A surgeon sets the distance between the two eyepieces with this knob, by touch and without looking away.
- It sits on an upright screw spindle 5.95 mm in diameter, 12 mm of it above the knob's underside, with a flat 2.4 mm from the axis that begins 2 mm up.
- The full range takes four turns, against light friction only.
- It turns above a pad 62 mm wide whose front edge is 24 mm ahead of the spindle. The knob may not stand out beyond the pad's sides.
- Screw heads stand 0.35 mm below its underside.
- It must come off for service.
- Gloves; wiping with disinfectant.
- 200 a year.

Touch decides the shape. A diameter of 60 mm fills the pad's width with 1 mm to spare at each side and stands 6 mm out at the front, where one fingertip can roll it. Sixteen flutes, each 1 mm deep, give grip without catching a glove. The top edge is rounded to 5 mm.

The load is small, so acetal is enough. It stands the cleaning and needs no finish. The knob is turned and bored from bar, fluted on the mill and drilled for its screw.

It is 18 mm high. The bore is 6 mm wide and 12 mm deep, as far as the spindle reaches, and leaves a closed top 6 mm thick. One M4 set screw, 6 mm up, bears on the flat, so the knob cannot slip and still comes off with a key. The underside is plain and flat, to run just above the screw heads.

The part in FreeCAD (millimetres):

```python
"""Spacing knob."""

import math
import FreeCAD as App
import Part
from FreeCAD import Vector


def ring(radius, count, first=0):
    """Evenly spaced points on a circle."""
    return [(radius * math.cos(a), radius * math.sin(a)) for a in (math.radians(first + 360 * k / count) for k in range(count))]


KNOB_SET_Z = 6
UP = Vector(0, 0, 1)
PX = Vector(1, 0, 0)

# Half section in the XZ plane, with the top rim rounded by 5
lower = Part.makePolygon([
    Vector(0, 0, 18), Vector(0, 0, 12), Vector(3, 0, 12), Vector(3, 0, 0),
    Vector(29, 0, 0), Vector(30, 0, 1), Vector(30, 0, 13),
])
bend = 5 * math.sqrt(0.5)
rim = Part.Arc(Vector(30, 0, 13), Vector(25 + bend, 0, 13 + bend), Vector(25, 0, 18)).toShape()
top = Part.LineSegment(Vector(25, 0, 18), Vector(0, 0, 18)).toShape()
profile = Part.Face(Part.Wire(lower.Edges + [rim, top]))

# The seam of the turned body lies in the first grip groove
profile.rotate(Vector(0, 0, 0), UP, 180 / 16)
knob = profile.revolve(Vector(0, 0, 0), UP, 360)

# Grip grooves
grooves = [Part.makeCylinder(4, 18, Vector(x, y, 0), UP) for x, y in ring(33, 16, 180 / 16)]
knob = knob.cut(grooves)

# Set screw hole, from the bore out through the rim
knob = knob.cut(Part.makeCylinder(2, 31, Vector(0, 0, KNOB_SET_Z), PX))

result = knob
Part.show(result)
```
